A toy quadcopter needs a cover over its circuit board and wiring, removable for repair and impossible to fit back to front. Measured from the body's centre at the frame's joint, the cover rests on a rim 2.5 mm up, about 93 mm long and 42 mm wide. Four ridged arms leave under it at 45 degrees, 17.6 mm wide and 10 mm high at radius 17 mm, narrowing to 13.2 and 4 mm at radius 92 mm. The frame also rises through it as a cheek 20.4 mm long in the middle of each side, joined by a bridge up to 17.6 mm high. Screws of 1.4 mm come from below on the centre line, through seats 5.5 mm high at x = -36.5 and 4 mm high at x = 34.5. The 82 g craft may fall on its back from 1.5 m. Yearly need: 100,000.

The cover has to clear the bridge, straddle four arms and take a fall, so it is a faceted ABS shell with a 0.9 mm wall and its crown at 20.4 mm. The facets and the arched top stiffen it without ribs inside, where the wiring needs the room.

Notches follow the arms with 0.2 mm of clearance. The gap round the cheeks starts at about the same and widens upward with the draft. The notches open downward and the cheeks' cut-outs upward, so a two-plate mould parted at the rim forms them.

Two 3.2 mm bosses hang from the roof to meet the screws. One ends at 5.5 mm and the other at 4 mm, matching their seats, so a reversed cover does not sit down. Their pilots taper from about 1.2 mm at the mouth, which lets the long core pins draw. Four panels of stepped scales stand 0.5 mm proud of the roof.

The part in CadQuery (millimetres):

```python
"""Canopy."""

import math
import cadquery as cq

ARMS = [45, 135, 225, 315]
WALL = 0.9
DRAFT = 0.6
BOSS_D = 3.2
PILOT_TIP_D = 1
CANOPY_SCREWS = [(-36.5, 5.5), (34.5, 4)]  # x, height of the frame's seat: they differ, so that the canopy seats one way round only
BODY_PLAN = [(-47.5, 0), (-46.9, 7), (-45, 13.5), (-41.5, 17.3), (-36, 19.2), (-24, 20.2), (-10, 20.9), (10, 20.9),
             (24, 20), (33, 19), (38.5, 17.5), (41, 14), (41.8, 8.5)]
TAIL_X = 45.5
BODY_LEAN = [(0, 0), (7, 0.4), (14.5, 2.5), (23, 2.8)]  # height, and how far the side has leant in there
SHOULDER_Y = 18.6
ROOF = [(-48, 6.5, (4.6, 5.4), (5.7, 4.8), 3.4), (-36, 13.8, (5.8, 11.5), (9.4, 8.4), 6.1),
        (-24, 18.4, (6.6, 16.6), (12, 11.3), 9.4), (-12, 20.3, (7, 19.2), (12.9, 13.5), 11.7),
        (0, 20.4, (7, 19.3), (12.9, 14.7), 12.6), (12, 19.2, (6.9, 18.1), (12.1, 14.6), 12.3),
        (24, 16.3, (6.8, 15.5), (10.5, 13.3), 10.7), (36, 12.3, (6.5, 11.8), (8.2, 10.7), 7.4),
        (48, 6.8, (5.2, 6.6), (6.4, 5.9), 3.2)]
CANOPY_Z, SEAM_GAP = 2.5, 0.2
PANELS = [([(-46, 6.3), (-39.5, 8.9), (-32, 11), (-24.5, 12.7), (-19.3, 13.5), (-18, 15.6), (-19.3, 17.7), (-32, 18.1),
            (-37, 17.7), (-41.3, 16), (-44.1, 13.2)], (-47, -42.4, -37.3, -32.2, -27.1, -22, -17.5), -5),
          ([(19.3, 15.8), (20.7, 14), (29.5, 11.3), (39, 8.6), (40.8, 9), (40.1, 13.8), (37.8, 16.7), (29, 18.1),
            (20.3, 17.7)], (19, 24.2, 28.7, 33.2, 37.7, 41.5), 5)]
SCALE_RISE, SCALE_GAP = 0.5, 0.4
CHEEK_LENGTH, CHEEK_Y, CHEEK_CORNER, CHEEK_GAP = 20.4, 16, 2.2, 0.2
ARM_ROWS = [(17, 8.8, 10), (92, 6.6, 4)]
EAVE_Z = 1.5


def tan(degrees):
    return math.tan(math.radians(degrees))


def both_sides(half):
    """A half outline that starts on the centre line, with its mirror image before it."""
    return [(x, -y) for x, y in half[:0:-1]] + list(half)


def mitres(points):
    """For each corner of a closed outline, the step that moves both of its sides in by 1."""
    sides = [cq.Vector(b) - cq.Vector(a) for a, b in zip(points, points[1:] + points[:1])]
    sense = math.copysign(1, sum(cq.Vector(p).cross(s).z for p, s in zip(points, sides)))
    normals = [cq.Vector(-s.y, s.x).normalized() * sense for s in sides]
    return [(a + b) * (1 / (1 + a.dot(b))) for a, b in zip(normals[-1:] + normals, normals)]


def moved_in(points, inset):
    return [(x + m.x * inset, y + m.y * inset) for (x, y), m in zip(points, mitres(points))]


def stacked(levels, wall=0.0):
    """A solid through level outlines (z, points), from the seam on; with wall, the room in it, open at the seam.

    Each outline is a curve, closed by two straight lines to its last point."""
    ins = [mitres(points) for _, points in levels]
    first = levels[0][1][:-1]
    run = [0.0]
    for a, b in zip(first, first[1:]):
        run.append(run[-1] + math.dist(a, b))

    def lean(k, i):
        (z0, a), (z1, b) = levels[k], levels[k + 1]
        return (cq.Vector(b[i]) - cq.Vector(a[i])).dot((ins[k][i] + ins[k + 1][i]).normalized()) / (z1 - z0)

    def corner(k, i):
        z, points = levels[k]
        if not wall:
            return cq.Vector(*points[i], z)
        if k == 0:
            step = cq.Vector(wall * math.hypot(1, lean(0, i)) - lean(0, i) / 2, -0.5)
        else:
            a = cq.Vector(1, -lean(k - 1, i)).normalized()
            b = cq.Vector(1, -lean(k, i)).normalized() if k < len(levels) - 1 else cq.Vector(0, -1)
            step = (a + b) * (wall / (1 + a.dot(b)))
        return cq.Vector(*points[i], z + step.y) + ins[k][i] * step.x

    wires = []
    for k in range(len(levels)):
        *curve, tip = [corner(k, i) for i in range(len(levels[k][1]))]
        wires.append(cq.Wire.assembleEdges([cq.Edge.makeSpline(curve, parameters=run),
                                            cq.Edge.makeLine(curve[-1], tip),
                                            cq.Edge.makeLine(tip, curve[0])]))
    return cq.Workplane(obj=cq.Solid.makeLoft(wires, True))


def post(d, z0, z1, x):
    """A round boss, or the pin that cores a hole: d across at its tip z1, and widening toward its root z0."""
    height = abs(z1 - z0)
    return cq.Workplane(obj=cq.Solid.makeCone(d / 2 + height * tan(DRAFT), d / 2, height,
                                              cq.Vector(x, 0, z0), cq.Vector(0, 0, z1 - z0)))


def roof(wall=0.0):
    """The canopy's faceted top, wider and longer than the body."""
    wires = []
    for k, (x, crown, upper, lower, shoulder) in enumerate(ROOF):
        before, after = ROOF[max(k - 1, 0)], ROOF[min(k + 1, len(ROOF) - 1)]
        fall = (after[2][1] - before[2][1]) / (after[0] - before[0])
        bevel = (upper[1] - lower[1]) / (lower[0] - upper[0])
        flank = (lower[1] - shoulder) / (SHOULDER_Y - lower[0])
        eave = (SHOULDER_Y + 4, shoulder - 4 * flank)
        top, middle, side = (wall * math.hypot(1, fall, slope) for slope in (0.1, bevel * 0.8, flank))
        half = [(upper[0] - wall * 0.2, upper[1] - middle + wall * 0.1), (lower[0], lower[1] - middle),
                (eave[0], eave[1] - side), (eave[0], -4 - wall)]
        wires.append(
            cq.Workplane("YZ", origin=(x, 0, 0))
            .moveTo(-half[0][0], half[0][1])
            .threePointArc((0, crown - top), half[0])
            .polyline(half[1:] + [(-y, z) for y, z in half[:0:-1]], includeCurrent=True)
            .close()
            .val()
        )
    return cq.Workplane(obj=cq.Solid.makeLoft(wires))


def body_sides(wall=0.0):
    outline = both_sides(BODY_PLAN) + [(TAIL_X, 0)]
    return stacked([(z, moved_in(outline, lean)) for z, lean in BODY_LEAN], wall)


def body(wall=0.0):
    return body_sides(wall).intersect(roof(wall))


def arm_at(r):
    """Half width and ridge height of an arm."""
    (r0, *root), (r1, *end) = ARM_ROWS
    return [a + (b - a) * (r - r0) / (r1 - r0) for a, b in zip(root, end)]


def arm(gap=0.0):
    """An arm's roof, with a gap around it."""
    wires = []
    for r in (ARM_ROWS[0][0] + gap, ARM_ROWS[1][0] - gap):
        half, ridge = arm_at(r)
        points = [(half, 0), (half - 0.05, EAVE_Z), (0, ridge), (0.05 - half, EAVE_Z), (-half, 0)]
        wires.append(cq.Workplane("YZ", origin=(r, 0, 0)).polyline(moved_in(points, -gap)).close().val())
    return cq.Workplane(obj=cq.Solid.makeLoft(wires, True))


def cheek(draft, gap=0.0):
    """The patch of each side that belongs to the upper frame."""
    outline = (
        cq.Sketch()
        .push([(0, CHEEK_Y + 5), (0, -CHEEK_Y - 5)])
        .rect(CHEEK_LENGTH + 2 * gap, 10 + 2 * gap)
        .reset()
        .vertices()
        .fillet(CHEEK_CORNER + gap)
    )
    return cq.Workplane("XY", origin=(0, 0, 1)).placeSketch(outline).extrude(16, taper=draft)


def scales():
    """The stepped scales of the four ribbed panels: slices of a raised patch of the roof, each tilted about its middle."""
    found = cq.Workplane("XY")
    raised, inside = roof().translate((0, 0, SCALE_RISE)), roof(WALL / 2)
    for outline, steps, tilt in PANELS:
        patch = cq.Workplane("XY").polyline(outline).close().extrude(20).intersect(raised).cut(inside)
        for x0, x1 in zip(steps, steps[1:]):
            step = (
                cq.Workplane("XY", origin=((x0 + x1) / 2, 0, 0))
                .box(x1 - x0 - SCALE_GAP, 60, 60)
                .intersect(patch)
            )
            middle = step.val().Center()
            tilted = step.rotate(middle.toTuple(), (middle + cq.Vector(0, 1, 0)).toTuple(), -tilt)
            found = found.add(tilted).add(tilted.mirror("XZ"))
    return found


def canopy_outside():
    above_seam = cq.Workplane("XY", origin=(0, 0, CANOPY_Z)).box(200, 100, 50, centered=(True, True, False))
    return body().union(scales()).intersect(above_seam).cut(cheek(-DRAFT, CHEEK_GAP))


def canopy_bosses():
    bosses = cq.Workplane("XY")
    for x, z in CANOPY_SCREWS:
        pilot = post(PILOT_TIP_D, z, 14, x).intersect(roof(WALL))
        bosses = bosses.add(post(BOSS_D, 16, z, x).cut(pilot).intersect(roof(WALL / 2)))
    return bosses


result = canopy_outside().cut(body(WALL))
for angle in ARMS:
    result = result.cut(arm(SEAM_GAP).rotate((0, 0, 0), (0, 0, 1), angle))
result = result.union(canopy_bosses())
```
